A rental firm wants each robot arm to carry its tag where it can be read from the side and renewed between hires. This part is the carrier for that tag.

- Seat: a milled pad on the arm's turret, 49 × 21 mm with fully rounded ends
- Two M4 threads in the pad, 29 mm apart, on its long centre line and even about its middle
- Flat room for an 18 × 12 mm label between the screw heads, which are 7.6 mm across
- Coolant mist, wiping and knocks; no working load
- 400 a year

Nothing loads this part, so it only has to be flat, resist coolant and come off with two screws. I cut it by laser from 2 mm 5052 aluminium sheet, tumble the edges and paint it.

It is 46 × 18 mm with ends of 9 mm radius. That follows the pad and stays 1.5 mm inside it, so no edge sticks out to catch a sleeve or a strap. The two 4.5 mm holes are 29 mm apart. Between the screw heads 29 − 7.6 = 21.4 mm stays free, enough for the 18 mm label, and 18 mm of height holds its 12 mm with 3 mm to spare above and below.

The part in build123d (millimetres):

```python
"""Turret plate. Its back lies on z = 0, with y up. The pad's middle is at x = 0, y = 268, its height above the floor the robot stands on."""

import math
from collections import namedtuple
from build123d import *

LEAD = 0.5  # chamfer at the mouth of a seat
PITCH = {3: 0.5, 4: 0.7, 5: 0.8, 6: 1, 8: 1.25, 10: 1, 14: 1.5, 16: 1.5}  # M10, M14 and M16 are the fine threads of fittings
CLEARANCE = {3: 3.4, 4: 4.5, 5: 5.5, 6: 6.6, 8: 9, 12: 14}
BOX_HALF = 66
BOX_Z = (20, 200)
BOX_BEVEL = 11
FLOOR_PLATE_D = 252
FLOOR_PLATE_T = 4
FLOOR_PCD = 238
REAR_PLATE_T = 4
CONNECTOR_AT = (15, 91)
AIR_INLETS = [(-34, 170), (-34, 138)]
TAG_AT = (0, 268)
TAG_SIZE = (46, 18)
TAG_T = 2
TAG_SCREWS = 29
STOP_AT = [(-21, 102), (21, 102)]
STOP_T = 4
BUFFER_D = 16
Motor = namedtuple("Motor", "name frame length flange pilot pcd m shaft shoulder reach grams")
SERVO = "AC servo motor {} 230 V, {} N m, 6000 rpm at most, with shaft seal, 24 V spring brake and 17 bit multi-turn encoder"
MOTOR_400 = Motor(SERVO.format("400 W", 1.27), 60, 118, 6, 50, 70, 4, 14, 5, 29.5, 1650)
MOTOR_200 = Motor(SERVO.format("200 W", 0.64), 60, 98, 6, 50, 70, 4, 14, 5, 27, 1200)
MOTOR_100 = Motor(SERVO.format("100 W", 0.32), 40, 84, 5, 30, 46, 3, 8, 3.5, 18, 600)
END_WASHER, SMALL_WASHER = (22, 1.5), (12, 1.5)
SLOT, PLATE_T = 1.5, {3: 4, 4: 4, 5: 3}  # tensioning travel each way; motor plates
PLATE_3_SCREWS = [(-37, 0), (37, 0), (0, 37)]  # from the motor's axis
PLATE_3 = [(-24, -24, 6.5), (24, -24, 6.5), (36, 0, 6.5), (24, 25, 6.5), (0, 38, 6.5), (-24, 25, 6.5), (-36, 0, 6.5)]
PLATE_4_SCREWS = [(-22, 37), (22, 37)]  # from the motor's axis
PLATE_4 = [(-24, -24, 6.5), (24, -24, 6.5), (24, 37, 6.5), (-24, 37, 6.5)]
BELT_COVER = (-40, 36, -46, 46)
BELT_COVER_T = 2
BELT_COVER_SCREWS = (32.5, 40, (-2.5, 0))
PLATE_5 = (22, 34)
PLATE_5_SCREWS = [(0, -28), (0, 28)]
CLAMP = (30, 16, 12, 1, 44)  # inside width, height, length, sheet, screw spacing
BOARD = (56, 44, 1.6)
BOARD_AT = (16, 156)
BOARD_SCREWS = (24, 18)
BATTERY_AT = (-40, 84)
BATTERY_SCREWS = 33
CONNECTOR_CUT = (48, 35)
CONNECTOR_SCREWS = (35, 16)
EARTH_AT = {"plate": (-20, 42), "base": (25, 172), "turret": (66.5, 352)}
AIR_PORT = (10, 12, 4, 14)  # thread, across flats, head, length under it
Site = namedtuple("Site", "origin u v way")  # a face to work from: its two directions, and the way out of the metal
X, Y, Z = Vector(1, 0, 0), Vector(0, 1, 0), Vector(0, 0, 1)


def site(way, level=0):
    """A face square to an axis. Places on it are (y, z), (x, z) or (x, y)."""
    u, v, w = {"X": (Y, Z, X), "Y": (X, Z, Y), "Z": (X, Y, Z)}[way[1]]
    return Site(w * level, u, v, w if way[0] == "+" else -w)


def at(s, u=0, v=0, h=0):
    return s.origin + s.u * u + s.v * v + s.way * h


def raised(s, h):
    return s._replace(origin=at(s, h=h))


def spot(s, u=0, v=0, h=0):
    return Plane(at(s, u, v, h), x_dir=s.u, z_dir=s.way).location


def ring(pcd, count, start=0, centre=(0, 0)):
    turns = [math.radians(start + 360 * k / count) for k in range(count)]
    return [(centre[0] + pcd / 2 * math.cos(a), centre[1] + pcd / 2 * math.sin(a)) for a in turns]


def grid(u, v, centre=(0, 0)):
    return [(centre[0] + a * u, centre[1] + b * v) for a, b in ((1, 1), (-1, 1), (-1, -1), (1, -1))]


def rounded(corners):
    """An outline is a list of circles (u, v, radius), anticlockwise, that a taut band runs round; a hollow has a negative radius.
    This gives the one of a polygon whose corners (u, v, radius) are rounded."""
    circles = []
    for a, (u, v, r), b in zip(corners[-1:] + corners, corners, corners[1:] + corners):
        come, go = math.atan2(v - a[1], u - a[0]), math.atan2(b[1] - v, b[0] - u)
        turn = (go - come + math.pi) % math.tau - math.pi
        r = math.copysign(r, turn)
        reach, way = r / math.cos(turn / 2), come + turn / 2 + math.pi / 2
        circles.append((u + reach * math.cos(way), v + reach * math.sin(way), r))
    return circles


def oblong(u0, u1, v0, v1, r=0):
    return [(u0 + r, v0 + r, r), (u1 - r, v0 + r, r), (u1 - r, v1 - r, r), (u0 + r, v1 - r, r)]


def arcs(outline, inset=0):
    """The outline moved in by inset, as (start, middle, end, centre, radius) for each corner; straight lines join them."""
    ways = []
    for a, b in zip(outline, outline[1:] + outline):
        ways.append(math.atan2(b[1] - a[1], b[0] - a[0]) - math.asin((b[2] - a[2]) / math.dist(a[:2], b[:2])))
    out = []
    for (u, v, r), come, go in zip(outline, ways[-1:] + ways, ways):
        turn = (go - come) % math.tau if r > 0 else -((come - go) % math.tau) if r < 0 else (go - come + math.pi) % math.tau - math.pi
        sharp = r == 0 or 0 < r <= inset
        reach = (r - inset) / (math.cos(turn / 2) if sharp else 1)
        turns = [come + turn / 2] * 3 if sharp else [come, come + turn / 2, go]
        out.append((*((u + reach * math.sin(a), v - reach * math.cos(a)) for a in turns), (u, v), 0 if sharp else r - inset))
    return out


def loop(s, outline, h=0, inset=0):
    if len(outline) == 1:
        return Wire.make_circle(outline[0][2] - inset, Plane(spot(s, *outline[0][:2], h)))
    corners, edges = arcs(outline, inset), []
    for (a, m, b, _, r), after in zip(corners, corners[1:] + corners):
        if r:
            edges.append(Edge.make_three_point_arc(at(s, *a, h), at(s, *m, h), at(s, *b, h)))
        edges.append(Edge.make_line(at(s, *b, h), at(s, *after[0], h)))
    return Wire(edges)


def prism(s, outline, low, high, inset=0):
    return Solid.extrude(Face(loop(s, outline, low, inset)), s.way * (high - low))


def turned(profile, s=site("+Z"), centre=(0, 0)):
    """A closed profile of (radius, height) revolved about a place on a face."""
    section = Face(Wire.make_polygon([at(s, centre[0] + r, centre[1], h) for r, h in profile]))
    return Solid.revolve(section, 360, Axis(at(s, *centre), s.way))


def rod(s, centre, d, low, high, top_d=None):
    return turned([(0, low), (d / 2, low), ((top_d or d) / 2, high), (0, high)], s, centre)


Pocket = namedtuple("Pocket", "site outline high")  # a flat floor on the face, with all above it gone inside the outline
Bore = namedtuple("Bore", "site centre d depth lead over", defaults=(0, 0))  # lead: chamfer of a seat; over: cleared above the face
Spigot = namedtuple("Spigot", "site centre d high reach")  # the face, round a boss that is left standing
Holes = namedtuple("Holes", "site places d depth kind over", defaults=("drill", 0))  # drill, ream, tap, or sink (a counterbore)
Track = namedtuple("Track", "site radius width depth start end")  # a groove round the face's origin, anticlockwise between these degrees


def tapped(s, places, m, depth):
    return Holes(s, places, m, depth, "tap")


def cutters(f):
    if isinstance(f, Track):
        first, middle, last = (at(f.site, *ring(2 * f.radius, 1, a)[0], -f.depth) for a in (f.start, (f.start + f.end) / 2, f.end))
        return [Solid.extrude(Face(Edge.make_three_point_arc(first, middle, last).offset_2d(f.width / 2)), f.site.way * f.depth)]
    if isinstance(f, Pocket):
        return [prism(f.site, f.outline, 0, f.high)]
    if isinstance(f, Spigot):
        r = f.d / 2
        return [turned([(r, 0), (f.reach, 0), (f.reach, f.high + 1), (r - LEAD - 1, f.high + 1), (r, f.high - LEAD)], f.site, f.centre)]
    if isinstance(f, Bore):
        r = f.d / 2
        mouth = [(r, -f.lead), (r + f.lead, 0), (0, 0)] if f.lead else [(r, f.over), (0, f.over)]
        return [turned([(0, -f.depth), (r, -f.depth), *mouth], f.site, f.centre)]
    r = f.d / 2
    if f.kind == "tap":  # the thread at its major diameter, and the core hole under it
        core, floor = r - PITCH[f.d] / 2, -f.depth - 2 * PITCH[f.d]
        return [turned([(0, floor), (core, floor), (core, -f.depth), (r, -f.depth), (r, f.over), (0, f.over)], f.site, p) for p in f.places]
    return [rod(f.site, p, f.d, -f.depth, f.over) for p in f.places]


def machine(features):
    """Cuts the features, in their order, from the part that is being built."""
    for f in features:
        add(cutters(f), mode=Mode.SUBTRACT)


def shifted(places, u, v):
    return [(p[0] + u, p[1] + v, *p[2:]) for p in places]


def motor_ring(motor, centre=(0, 0), turn=0):
    return ring(motor.pcd, 4, 45 + turn, centre)


FLOOR_RING = ring(FLOOR_PCD, 6, 30)
REAR_SCREWS = [(side * (BOX_HALF - 6), z) for side in (1, -1) for z in (BOX_Z[0] + 12, sum(BOX_Z) / 2, BOX_Z[1] - 17)]
TAG_HOLES = [(TAG_AT[0] + side * TAG_SCREWS / 2, TAG_AT[1]) for side in (-1, 1)]
CLAMP_X = 58  # on the floor plate
CLAMP_HOLES = [(side * CLAMP[4] / 2, 0) for side in (-1, 1)]
TAG = [(TAG_AT[0] + side * (TAG_SIZE[0] - TAG_SIZE[1]) / 2, TAG_AT[1], TAG_SIZE[1] / 2) for side in (-1, 1)]
STOP_PLATE = [(*p, BUFFER_D / 2 + 1) for p in STOP_AT]
Flat = namedtuple("Flat", "outline t windows cuts", defaults=((),))
TOP = site("+Z")


def holes(places, d):
    return [[(*p, d / 2)] for p in places]


def slots(places, m, along):
    return [[(u + k * SLOT * along[0], v + k * SLOT * along[1], CLEARANCE[m] / 2) for k in (-1, 1)] for u, v in places]


def motor_plate(outline, t, motor, screws, along):
    return Flat(outline, t, [*holes([(0, 0)], motor.pilot + 0.3), *slots(screws, 4, along)], [tapped(raised(TOP, t), motor_ring(motor), motor.m, t + 1.5)])


REAR_OUTLINE = rounded([(y, z, 5) for y, z in ((-BOX_HALF, BOX_Z[0] + 1), (BOX_HALF, BOX_Z[0] + 1), (BOX_HALF, BOX_Z[1] - BOX_BEVEL), (BOX_HALF - BOX_BEVEL, BOX_Z[1]),
                                                (BOX_BEVEL - BOX_HALF, BOX_Z[1]), (-BOX_HALF, BOX_Z[1] - BOX_BEVEL))])
CONNECTOR_HOLES, BOARD_HOLES = grid(*CONNECTOR_SCREWS, CONNECTOR_AT), grid(*BOARD_SCREWS, BOARD_AT)
BATTERY_HOLES = [(BATTERY_AT[0], BATTERY_AT[1] + side * BATTERY_SCREWS) for side in (-1, 1)]
FLAT = {
    "floor": Flat([(0, 0, FLOOR_PLATE_D / 2)], FLOOR_PLATE_T, holes(FLOOR_RING, CLEARANCE[4]), [tapped(raised(TOP, FLOOR_PLATE_T), [(CLAMP_X, u) for u, _ in CLAMP_HOLES], 4, FLOOR_PLATE_T + 1.5)]),
    "rear": Flat(REAR_OUTLINE, REAR_PLATE_T, [*holes(REAR_SCREWS, CLEARANCE[4]), shifted(oblong(-CONNECTOR_CUT[0] / 2, CONNECTOR_CUT[0] / 2, -CONNECTOR_CUT[1] / 2, CONNECTOR_CUT[1] / 2, 4), *CONNECTOR_AT)],
                 [tapped(raised(TOP, REAR_PLATE_T), places, m, REAR_PLATE_T + 2 * PITCH[m]) for places, m in ((BOARD_HOLES + BATTERY_HOLES, 3), ([*CONNECTOR_HOLES, EARTH_AT["plate"]], 4), (AIR_INLETS, AIR_PORT[0]))]),
    "tag": Flat(TAG, TAG_T, holes(TAG_HOLES, CLEARANCE[4])),
    "stop": Flat(STOP_PLATE, STOP_T, holes(STOP_AT, CLEARANCE[8])),
    "belt cover": Flat(oblong(*BELT_COVER, 6), BELT_COVER_T, holes(grid(*BELT_COVER_SCREWS), CLEARANCE[3])),
    "washer": Flat([(0, 0, END_WASHER[0] / 2)], END_WASHER[1], holes([(0, 0)], CLEARANCE[5])),
    "small washer": Flat([(0, 0, SMALL_WASHER[0] / 2)], SMALL_WASHER[1], holes([(0, 0)], CLEARANCE[3])),
    "plate 3": motor_plate(PLATE_3, PLATE_T[3], MOTOR_400, PLATE_3_SCREWS, (0, 1)),
    "plate 4": motor_plate(PLATE_4, PLATE_T[4], MOTOR_200, PLATE_4_SCREWS, (0, 1)),
    "plate 5": motor_plate(oblong(-PLATE_5[0], PLATE_5[0], -PLATE_5[1], PLATE_5[1], 5), PLATE_T[5], MOTOR_100, PLATE_5_SCREWS, (1, 0)),
    "board": Flat(oblong(-BOARD[0] / 2, BOARD[0] / 2, -BOARD[1] / 2, BOARD[1] / 2), BOARD[2], holes(grid(*BOARD_SCREWS), 3.2)),
}
name = "tag"

f = FLAT[name]
with BuildPart() as piece:
    with BuildSketch():
        add(Face(loop(TOP, f.outline)))
        add([Face(loop(TOP, window)) for window in f.windows], mode=Mode.SUBTRACT)
    extrude(amount=f.t)
    machine(f.cuts)

result = piece.part
```
